- Guides a steering column's sliding jacket and tilts with it about the pivots, 6.75° down and 1° up at the wheel. Places are given at zero tilt.
- Datum: shaft axis; x forward from the lower bearing's rear face, z up.
- Jacket: 49 wide, top at z = 24.5 with 10.5 mm bevels at 45°. It slides 50 mm on two plastic strips, 143 x 10 x 3, laid on the bevels from x = −146.
- Lower shaft's bearing: 20 x 32 x 7, held both ways.
- Pivots at x = 25, z = 19: M8 screws with 12 mm shoulders seated at y = ±28.
- Side pads bear at x = −98, z = −6, on faces at y = ±30.6.
- Base plate below z = −36: M6 at x = −151, −60 and 28, y = ±34.5.
- Shaft guard: M5 at (14, ±23), z = 29.5. Side screws: M5 at x = −151, z = 22.
- An 8 mm stop pin, which does not tilt, enters the wall on the +y side at x = −131, z = −12.
- Up to 2.5 kN upward on the strips' rear ends.
- 25,000 a year.

A closed tube would need a long sliding core. This housing is a channel open below, which a die half can form; the base plate closes it later. It is cast in A380 with 4 mm walls and 1.5° of draft, then machined where pads, pivots and bearing sit.

The strips lie on 45° seats inside the top corners, so pushing the jacket up centres it sideways as well. Cast stops behind the strips and the bearing's boss ahead keep them in place.

The bearing has a 32 mm bore, a shoulder of 28.5 mm behind it and a snap-ring groove in front, so it is held both ways. A cored well thins the metal around the boss.

The deck is 4 mm thick. Pockets 2 mm deep leave crossed ribs on it, which save metal. Raised side lands are milled for the pads, which leaves the walls as cast. The stop pin's slot is a curved 8.7 mm track about the pivots.

The model, in CadQuery:

```python
"""Guide housing."""

import math

import cadquery as cq

DRAFT = 1.5
SIDES = (-1, 1)
TILT = (-6.75, 1)
PIVOT = (25, 19)  # x, z
STOP_PIN = (-131, -12)
STOP_D = 8
STOP_SLOT = 8.7
GUIDE, LAND, LAND_Y = (-98, -6), (26, -19, 19), 30.6  # x and z of the pads beside the housing; their lands' width, lower and upper z
BUSH = (12, 14, 7, 20, 1)
PIVOT_SEAT = 28  # the floor of the bore that centres a pivot screw's shoulder
HOUSING_X, HOUSING_Z, HOUSING_HALF, HOUSING_WALL = (-158, 36), (-36, 29.5), 31, 4
HEAD_END, DECK_END, DECK_HALF, CELL, OPENING = -121, 6, 20.5, 29.5, 17.8
SIDE_SCREW = (-151, 22)
SIDE_SEAT = 29
BOSS_X, BOSS_D, BOSS_BORE, BOSS_RING = (-2, 10.5), 41, 28.5, (29.7, 33.2, 1.2)  # the lower bearing's boss, its shoulder and its snap ring
LOWER_SEAT = BOSS_X[0] + 2
BASE_X = (-151, -60, 28)
BASE_Y = 34.5
GIB, GIB_X = (143, 10, 3), -146  # between a cast stop and the bearing's boss
GUARD_X = 14
GUARD_Y = 23
JACKET_HALF = 24.5
BEVEL = 10.5
LOWER_BEARING = (20, 32, 7)
GUARD_SCREWS = [(GUARD_X, s * GUARD_Y) for s in SIDES]
SIDE_HOLES, RUN_OUT = ((PIVOT, 8, BUSH[0], PIVOT_SEAT), (SIDE_SCREW, 5, 10, SIDE_SEAT)), 1.5  # place, thread, counterbore and its floor


def shape(points):
    """A sketch through corner points; a third number is that corner's radius."""
    outline = cq.Wire.makePolygon([cq.Vector(p[0], p[1]) for p in points], close=True)
    s = cq.Sketch().face(outline)
    for x, y, r in (p for p in points if len(p) > 2):
        s = s.reset().vertices(cq.selectors.NearestToPointSelector((x, y, 0))).fillet(r)
    return s.reset()


def section(half):
    return shape(half + [(-y, *rest) for y, *rest in half[::-1]])


def oblong(xs, ys, r=0):
    s = cq.Sketch().push([(sum(xs) / 2, sum(ys) / 2)]).rect(xs[1] - xs[0], ys[1] - ys[0]).reset()
    return s.vertices().fillet(r).reset() if r else s


def disc(x, y, d):
    return cq.Sketch().push([(x, y)]).circle(d / 2).reset()


def along_x(outline, x0, x1):
    return cq.Workplane("YZ", origin=(x0, 0, 0)).placeSketch(outline).extrude(x1 - x0)


def along_y(outline, y0, y1):
    return cq.Workplane("XZ", origin=(0, y0, 0)).placeSketch(outline).extrude(y0 - y1)


def drafted(outline, z0, z1, angle=DRAFT, r=0):
    """A sketch extruded from z0 to z1, narrowing on its way; r rounds its far end."""
    part = cq.Workplane("XY", origin=(0, 0, z0)).placeSketch(outline).extrude(z1 - z0, taper=angle)
    if r:
        part = part.faces(">Z" if z1 > z0 else "<Z").edges().fillet(r)
    return part


def lean(height):
    return height * math.tan(math.radians(DRAFT))


def pair(part):
    """A feature and its image across the column's middle."""
    return part.mirror("XZ", union=True)


def housing_room():
    """The channel for the jacket, open at the top between the pivots."""
    low, roof, side = HOUSING_Z[0], JACKET_HALF + 1, HOUSING_HALF - HOUSING_WALL
    seat = 2 * JACKET_HALF - BEVEL + GIB[2] * 2 ** 0.5  # y + z on the gibs' seat
    knee, step = side - lean(53), seat - 2.8
    stops = along_x(shape([(10, step - 10), (30, step - 30), (30, step - 10)]), -170, GIB_X - 0.2)  # the gibs' rear stops
    boss = along_x(
        section([(BOSS_D / 2 - lean(BOSS_D / 2), -BOSS_D / 2, BOSS_D / 2 - 1), (BOSS_D / 2 + lean(33), 33)]), -10, 20
    ).intersect(drafted(oblong((BOSS_X[0] - lean(33), BOSS_X[1] + lean(33)), (-25, 25)), 33, -25))
    return (
        along_x(section([(side, low), (knee, seat - knee, 1), (seat - roof, roof, 1)]), -170, 50)
        .cut(pair(stops))
        .union(drafted(oblong((BOSS_X[1] - 2, 50), (-OPENING, OPENING), 2), 10, 40))
        .cut(boss)
        .cut(pair(drafted(oblong((PIVOT[0] - 7, PIVOT[0] + 7), (OPENING + 0.2, 30), 2), 26, PIVOT[1] - 7)))
    )


def deck_pockets():
    """The pockets between the deck's crossed ribs."""
    nodes = [HEAD_END - 1.5 + CELL * k for k in range(-1, 5)]
    middles = [(x + CELL / 2, 0) for x in nodes[:-1]]
    diagonal = math.hypot(CELL, 2 * DECK_HALF)
    angle = math.degrees(math.atan2(2 * DECK_HALF, CELL))
    return (
        oblong((nodes[0] - 1.5, nodes[-1] - 1), (2 - DECK_HALF, DECK_HALF - 2))
        .push(middles)
        .rect(diagonal, 2.6, angle=angle, mode="s")
        .reset()
        .push(middles)
        .rect(diagonal, 2.6, angle=-angle, mode="s")
        .reset()
        .push([(x, 0) for x in nodes[1:]])
        .rect(2.6, 2 * DECK_HALF, mode="s")
        .reset()
        .push([(SIDE_SCREW[0], s * DECK_HALF) for s in SIDES])
        .circle(6.5, mode="s")
        .reset()
        .vertices()
        .fillet(1)
        .reset()
    )


def housing_casting():
    low, top = HOUSING_Z
    body = drafted(oblong(HOUSING_X, (-HOUSING_HALF, HOUSING_HALF), 2.5), low, top)
    bevel = along_x(shape([(DECK_HALF - 5, top + 5), (DECK_HALF + 15, top - 15), (DECK_HALF + 15, top + 5)]), -170, 50)
    bevel = bevel.intersect(drafted(oblong((HEAD_END, DECK_END - 1), (DECK_HALF - 4, 45), 3), top + 1, 10, 5))
    body = (
        body.cut(pair(bevel))
        .cut(drafted(deck_pockets(), top, top - 2, 10, 0.5))
        .cut(pair(drafted(disc(SIDE_SCREW[0], DECK_HALF + 0.5, 6.5), top, top - 2.5, 5)))
        .cut(pair(drafted(oblong((-141, -131), (26, 35), 1), top, top - 7, 5)))
    )
    for x in BASE_X:
        foot = shape([(x - 6, 28), (x + 6, 28), (x + 6, BASE_Y + 6, 5.9), (x - 6, BASE_Y + 6, 5.9)])
        body = body.union(pair(drafted(foot, low, low + 12, 2)))
    well = drafted(oblong((BOSS_X[0] + 2.5, BOSS_X[1] - 2.5), (2 - BOSS_D / 2, BOSS_D / 2 - 2), 2), top, 12, 3, 1)  # cores out the bearing's boss
    body = body.cut(well.cut(along_x(disc(0, 0, BOSS_D - 2), -10, 20)))
    # raised lands for the side pads, and ribs up to the pivots
    for x, width, foot, end in ((GUIDE[0], LAND[0], LAND_Y + 1, LAND[2]), (PIVOT[0], 17.5, HOUSING_HALF + 0.3, top - 1)):
        body = body.union(pair(drafted(oblong((x - width / 2, x + width / 2), (27.5, foot), 1.2), low, end, 0.75)))
    return body.cut(housing_room())


def stop_slot():
    """The slot for the stop pin, curved about the pivot. The pin meets the slot's ends at the ends of the tilt."""
    dx, dz = STOP_PIN[0] - PIVOT[0], STOP_PIN[1] - PIVOT[1]
    arm, rest = math.hypot(dx, dz), math.atan2(dz, dx)
    short = (STOP_SLOT - STOP_D) / 2 / arm
    start = rest + math.radians(TILT[0]) + short
    middle = rest + math.radians(sum(TILT) / 2)
    end = rest + math.radians(TILT[1]) - short
    inner, outer = arm - STOP_SLOT / 2, arm + STOP_SLOT / 2

    def at(radius, angle):
        return (PIVOT[0] + radius * math.cos(angle), PIVOT[1] + radius * math.sin(angle))

    return (
        cq.Workplane("XZ", origin=(0, JACKET_HALF, 0))
        .moveTo(*at(inner, start))
        .threePointArc(at(inner, middle), at(inner, end))
        .tangentArcPoint(at(outer, end), relative=False)
        .threePointArc(at(outer, middle), at(outer, start))
        .tangentArcPoint(at(inner, start), relative=False)
        .close()
        .extrude(-10)
    )


housing = housing_casting()
for (x, z), d, seat, y in SIDE_HOLES:
    for size, floor in ((d, 15), (d + 0.5, y - RUN_OUT), (seat, y)):
        housing = housing.cut(pair(along_y(disc(x, z, size), floor, 40)))
housing = housing.cut(
    pair(along_y(oblong((GUIDE[0] - LAND[0], GUIDE[0] + LAND[0]), (LAND[1], LAND[2] + 1)), LAND_Y, 40))
)
front = LOWER_SEAT + LOWER_BEARING[2]
for size, x0, x1 in (
    (BOSS_BORE, BOSS_X[0] - 2, front),
    (LOWER_BEARING[1], LOWER_SEAT, BOSS_X[1] + 2),
    (BOSS_RING[1], front, front + BOSS_RING[2] + 0.1),
):
    housing = housing.cut(along_x(disc(0, 0, size), x0, x1))
housing = housing.cut(stop_slot())

base_holes = (
    cq.Workplane("XY", origin=(0, 0, HOUSING_Z[0]))
    .pushPoints([(x, s * BASE_Y) for x in BASE_X for s in SIDES])
    .circle(3)
    .extrude(13)
)
guard_holes = cq.Workplane("XY", origin=(0, 0, HOUSING_Z[1])).pushPoints(GUARD_SCREWS).circle(2.5).extrude(-15)

result = housing.cut(base_holes).cut(guard_holes)
```
